Twenty M20 screw heads round a robot's shoulder reducer lie in a recess where marble slurry would pack between them, and a cover must close this gap. Measured from the shoulder axis, the heads stand on a 552 mm circle inside a cast opening of about 615 mm, round a fixed reducer body of 500 mm; their tops lie 2 mm below the tower's face, and a lever on the swinging arm passes 9 mm above that face. Four M5 threads in the reducer's flange, 20 mm below the tops of the heads, at 0, 90, 180 and 270° on the same circle, are free for it, and on each stands a spacer sleeve, 5.5 mm in bore, 12 mm across and 20 mm long, that is welded to the cover's back; the cover carries only its own weight, and 20 are made a year.

The cover has just 2 mm between the screw heads and the tower's face, so it is a flat ring of 2 mm S235 sheet that ends flush. Laser cutting gives the whole shape in one step and needs no tool.

Its outside is 610 mm, which leaves about 2.5 mm all round in the rough cast opening. The 504 mm bore clears the reducer body by 2 mm. Between them the ring spans the heads, which reach from 522 to 582 mm in diameter. The ring alone would not close the recess: wet slurry would run in through the 2.5 mm slot outside and the 2 mm slot inside. Both are therefore filled with a bead of neutral-cure silicone, wiped flush, when the ring is fitted; reducer body and tower both stand still, so nothing shears it. To take the ring off, the bead is cut with a knife, and a new one is laid afterwards.

Four 6 mm holes on the 552 mm circle take the M5 screws with 0.5 mm of play to each side. The sleeves behind them leave only 0.25 mm, and let the screws be drawn tight without bending the sheet. The sleeves are bought pieces, welded on once the ring is cut, so the model shows the ring alone. An M5 cap head stands 5 mm proud, so the passing lever still clears it by 4 mm. The ring is painted against rust.

The model, in OpenSCAD:

```openscad
// Shoulder guard ring.

$fn = 360;

CLEAR_5 = 5.5;
R2_FLANGE = 600;
R2_BODY = 500;
R2_CASE_CIRCLE = 552;

A2_RECESS_D = R2_FLANGE + 10;
GUARD_D = A2_RECESS_D;  // covers the screws of the A2 reducer, flush with the tower; silicone fills the slots at both edges
GUARD_T = 2;
GUARD_SCREWS = 4;

eps = 0.01;

module circle_of(d, count) {
    for (k = [0 : count - 1])
        rotate([0, 0, 360 * k / count])
            translate([d / 2, 0, 0])
                children();
}

difference() {
    cylinder(d = GUARD_D, h = GUARD_T);
    translate([0, 0, -eps])
        cylinder(d = R2_BODY + 4, h = GUARD_T + 2 * eps);
    circle_of(R2_CASE_CIRCLE, GUARD_SCREWS)
        translate([0, 0, -eps])
            cylinder(d = CLEAR_5 + 0.5, h = GUARD_T + 2 * eps, $fn = 96);
}
```
